Design the sliding member that joins a prosthetic forearm's side bar to its wrist cup. x runs from the elbow axis, y outward from the arm's middle; the arm is at its shortest.

- Side bar: lap face at y = 48, x = 42.5 to 120, 20 mm wide. A dovetail rib on it stands 2 mm inward, 8 mm at the neck, with 30° flanks.
- Lock: two M3 screws at x = 81, 9 mm apart, reach in to y = 43.5. Four settings, 10 mm apart.
- End stop: a 3 mm pin fixed in your part runs in the bar's groove, from x = 47 to 77.
- Cuff: two M3 screws from inside at x = 76 and 86, through 3 mm of webbing.
- The side bar's own cuff: its webbing lies from y = 39 to 42, up to x = 50, and your part's tail slides under it.
- Cup: rim at x = 180, slot 16 mm deep and 20.4 mm wide, from y = 29.7 to 36. An M4 screw enters from outside at x = 188.

Inside, come no further in than y = 42 up to x = 95. Each carries 39 N across its width at x = 228, and a thin limb also pulls it inward. 100 a year.

Bending is greatest at the cuff: 39 N × 147 mm = 5.7 N m. A 6 mm thick, 20 mm wide PETG bar, less its dovetail groove, lock holes and edge grooves, keeps about 280 mm³ there. That gives 21 MPa, against 35 allowed along the layers. So it is printed flat, groove up, with the layers running along the arm.

The groove has 0.2 mm of play. The lock holes are round pairs, not a slot, so the setting holds in shear. The cuff's inserts sit clear of the lock holes. Three ticks on the lap face show the longer settings at the bar's end; at the shortest, the bar ends 0.5 mm short of the shoulder.

A thin limb's inward pull bends the tongue the weak way, so it is 6 mm thick. It thickens inward behind a ramp, because the cup's flat fixes its outer face. The inside corner at the rim has a 0.5 mm radius. The tail is ramped by 1 mm over 12 mm, so it slides under webbing without catching. Insert and pin seats are drilled to size.

The model, in CadQuery:

```python
"""Blue strut."""

from math import cos, radians, tan
import cadquery as cq

BAR_W = 20
SCREW_PITCH = 9
INSERT_D = 4
CUP_INSERT_D = 5
CUP_INSERT_L = 4
LENGTH_TRAVEL = 30
LENGTH_STEP = 10
LOCK_HOLE = 3.3
TICK = (0.8, 0.4)
SLIDE_TAIL, TAIL_RAMP = 8, (12, 1)  # the strut's tail is ramped, and runs free under the side bar's own cuff
STRUT_FIXING = 10  # the strut's cuff is screwed to it from inside, and slides with it
GUIDE_W, GUIDE_H, GUIDE_FLANK, GUIDE_LAND, GUIDE_PLAY = 8, 2, 30, 0.4, 0.2  # a dovetail takes the bending, and keeps strut and bar together
STOP_PIN_AT = 4
PIN_SEAT = 3.1
STRAP_CUFFS = (-85, -34, 38, 81)
BLUE_IN = 42
BLUE_SLIDE = 48
BLUE_FORE_END = 120
BLUE_STRUT_IN = [(STRAP_CUFFS[3] - LENGTH_TRAVEL - SLIDE_TAIL, BLUE_IN), (98, BLUE_IN), (152, 35.5)]
RIDGE_PITCH, RIDGE_W, RIDGE_DEPTH = 2.6, 2.2, 0.4
RIM = 180
CUP_R = 42
CUP_SCREWS = 188
M4_HOLE = 4.5
TONGUE_IN = 32
TONGUE_OUT = 36
TONGUE_L = 15.5
STRUT_TONGUE_IN, TONGUE_RAMP, TONGUE_ROUND = 30, (172, 179), 0.5


def face_at(y, x=0):
    """A workplane on a bar's face: x along the arm, normal outward."""
    return cq.Workplane(cq.Plane(origin=(x, y, 0), xDir=(1, 0, 0), normal=(0, 1, 0)))


def pairs(*stations):
    return [(x, side * SCREW_PITCH / 2) for x in stations for side in (1, -1)]


def ridges(start, end):
    """Grip grooves across both edges of a blue bar, centred between start and end."""
    ridge = [(-RIDGE_W / 2, 0), (0, -RIDGE_DEPTH), (RIDGE_W / 2, 0), (0, RIDGE_DEPTH), (-RIDGE_W / 2, 0)]
    return cq.Sketch().rarray(RIDGE_PITCH, BAR_W, int((end - start) / RIDGE_PITCH), 2).polygon(ridge)


def length_holes(cuff):
    return pairs(*range(cuff - LENGTH_TRAVEL, cuff + 1, LENGTH_STEP))


def dovetail(face, way, play=0):
    """A rail's section, standing out (1) or in (-1) from the lap's face; with play, its groove's. The sharp edges of both are blunted."""
    neck, high = GUIDE_W / 2 + play / cos(radians(GUIDE_FLANK)), GUIDE_H + play
    steps = [(0, GUIDE_LAND), (GUIDE_LAND, GUIDE_LAND), (high, high)] if play else [(0, 0), (high - GUIDE_LAND, high - GUIDE_LAND), (high, high - GUIDE_LAND)]
    flank = [(face + way * up, neck + out * tan(radians(GUIDE_FLANK))) for up, out in steps]
    return [(y, -z) for y, z in flank] + flank[::-1]


def strut_holes(cuff):
    """For the inserts of the strut's cuff, between the rows of the lock's holes."""
    return [(cuff + side * STRUT_FIXING / 2, 0) for side in (1, -1)]


def ticks(bar_end):
    return [(bar_end - drawn_out, 0) for drawn_out in range(LENGTH_STEP, LENGTH_TRAVEL + 1, LENGTH_STEP)]


def ramped(outline):
    (tail, face), *rest = outline
    return [(tail, face + TAIL_RAMP[1]), (tail + TAIL_RAMP[0], face), *rest]


def strut_tongue():
    """From the foot of the ramp on a strut's inner face to the tongue's end."""
    (foot, crest), end = TONGUE_RAMP, RIM + TONGUE_L
    return [(foot, TONGUE_IN), (crest, STRUT_TONGUE_IN), (end, STRUT_TONGUE_IN), (end, TONGUE_OUT)]


def tongue_root(strut):
    """The inside corner between a strut's tongue and its shoulder."""
    return strut.edges("|Z").edges(cq.selectors.NearestToPointSelector((RIM, TONGUE_OUT, 0)))


def inside_at(y):
    """A workplane on a bar's inner face: x along the arm, normal inward."""
    return cq.Workplane(cq.Plane(origin=(0, y, 0), xDir=(1, 0, 0), normal=(0, -1, 0)))


tail, shoulder = BLUE_STRUT_IN[0][0], BLUE_FORE_END + 0.5
strut = (
    cq.Workplane("XY")
    .polyline([*ramped(BLUE_STRUT_IN), *strut_tongue(), (RIM, TONGUE_OUT), (RIM, CUP_R - 1.5),
               (BLUE_STRUT_IN[2][0], CUP_R - 0.5), (shoulder, BLUE_SLIDE), (tail, BLUE_SLIDE)])
    .close()
    .extrude(BAR_W / 2, both=True)
)
strut = tongue_root(strut).fillet(TONGUE_ROUND)
strut = strut.faces("<X").edges("|Y").chamfer(1)
strut = strut.faces(">X").edges().chamfer(0.8)

groove = (
    cq.Workplane("YZ", origin=(tail, 0, 0))
    .polyline(dovetail(BLUE_SLIDE, -1, GUIDE_PLAY))
    .close()
    .extrude(shoulder - tail)
)
strut = strut.cut(groove)

grip = (tail + 2, RIM - 1)
strut = strut.cut(face_at(0, sum(grip) / 2).placeSketch(ridges(*grip)).extrude(2 * BLUE_IN))
strut = strut.cut(face_at(BLUE_SLIDE).pushPoints(ticks(BLUE_FORE_END)).rect(TICK[0], BAR_W).extrude(-TICK[1]))

strut = (
    strut.copyWorkplane(face_at(BLUE_SLIDE))
    .pushPoints(length_holes(STRAP_CUFFS[3]))
    .hole(LOCK_HOLE)
    .pushPoints(strut_holes(STRAP_CUFFS[3]))
    .hole(INSERT_D)
    .pushPoints([(tail + STOP_PIN_AT, 0)])
    .hole(PIN_SEAT)
)
strut = (
    strut.copyWorkplane(inside_at(STRUT_TONGUE_IN))
    .pushPoints([(CUP_SCREWS, 0)])
    .cboreHole(M4_HOLE, CUP_INSERT_D, CUP_INSERT_L)
)

result = strut
```
